The fine-setting screw of a sextant turns in a small post that hangs under the index arm. The post holds the screw endways and swivels slightly as the screw changes direction.

- Datum: the screw's axis, where it crosses the post's axis.
- Arm: underside 2.75 mm above the datum, with a 60° conical seat 5.2 mm across at the mouth and a 4 mm hole.
- Cover on the arm: top face at 7.75 mm, with a 3.1 mm hole countersunk for an M2 × 4 screw. That screw enters the post from above and adjusts it. Its head reaches 1.25 mm below the face.
- Screw: 2.96 mm journal between a collar and a knob neck, both 4.4 mm in diameter, whose faces are 4.6 mm apart. The knob slides on a square, and a spring washer under its nut presses it towards the collar with 25 N.
- Thrust: 15 N either way. No shake is allowed.
- Greased, near salt spray.
- Annual need: 200.

Shake is the enemy here, so the post hangs between two cones: its own in the arm and the screw head's in the cover. The post ends at 6.25 mm, 1.5 mm below the cover's face. The head reaches only 1.25 mm down, so tightening draws the post up until both cones bear. The screw is set to leave the post free to swivel, then locked with thread lock.

The material is phosphor bronze, turned, with a reamed 3 mm cross hole for the journal. Two flats 4.6 mm apart take the thrust of collar and knob. The knob's spring closes any gap there, and its 25 N outdoes the 15 N thrust. They run up to 2.5 mm above the axis because the collar reaches 2.2 mm.

The body is 6 mm in diameter, leaving 1.5 mm beside the journal at mid-length but only 0.43 mm at the flats. That is enough: spring and thrust together press at most 40 N on about 7 mm² of flat, under 6 MPa. The upper pin is 3 mm and tapped M2. The point of that drilling ends only 0.27 mm above the cross hole, so its depth must be watched.

CAD program (CadQuery, mm):

```python
"""Tangent bearing."""

from math import radians, tan
import cadquery as cq

GAP = 0.05
PITCH = {2: 0.4, 2.5: 0.45, 3: 0.5, 4: 0.7, 14: 1, 16: 0.5, 18: 0.5, 21: 0.75}  # ISO metric, fine from M14
LIMB_T = 1.5
ARM_Z, ARM_T = LIMB_T + GAP, 2.5
ARM_TOP = ARM_Z + ARM_T
COVER_T = 2.5
TANGENT_Z = -1.2
SWIVEL_D = 6
BEARING_W, BEARING_FLAT, BEARING_PIN, BEARING_THREAD = 4.6, 2.5, 3, 3.2
SEAT_D, SEAT_ANGLE = 5.2, 60  # the post swivels in a cone seat, which leaves it no shake


def section(*points):
    """The half section of a turned piece, through (diameter, z) corners."""
    return cq.Workplane("XZ").polyline([(d / 2, z) for d, z in points]).close()


def blind(d, mouth, end):
    """Corners of a tapped blind hole, from its mouth to the drill's point."""
    p = PITCH[d] if end > mouth else -PITCH[d]
    core = d - PITCH[d]
    return [(d, mouth), (d, end), (core, end), (core, end + 2 * p), (0, end + 2 * p + 0.3 * core * p / PITCH[d])]


def swivel_section(seat, top, pin, depth):
    """A post about the tangent screw's axis, with a cone and a tapped pin."""
    cone = [(d, seat + (SEAT_D - d) / 2 / tan(radians(SEAT_ANGLE / 2))) for d in (SWIVEL_D, pin)]
    return section((0, -3.5), (SWIVEL_D - 0.6, -3.5), (SWIVEL_D, -3.2), *cone, (pin, top), *blind(2, top, top - depth))


BEARING_TOP = ARM_TOP + COVER_T - 1.5  # short of its screw's head, which draws the post up until both cones bear

bearing = (
    swivel_section(ARM_Z - TANGENT_Z, BEARING_TOP - TANGENT_Z, BEARING_PIN, BEARING_THREAD)
    .revolve(360, (0, 0), (0, 1))
    .cut(cq.Workplane("XZ").circle(3 / 2).extrude(SWIVEL_D, both=True))
    .cut(
        cq.Workplane("XY", origin=(0, 0, BEARING_FLAT - 4))
        .rarray(SWIVEL_D, BEARING_W + 2, 1, 2)
        .box(SWIVEL_D, 2, 8)
    )
)

result = bearing
```
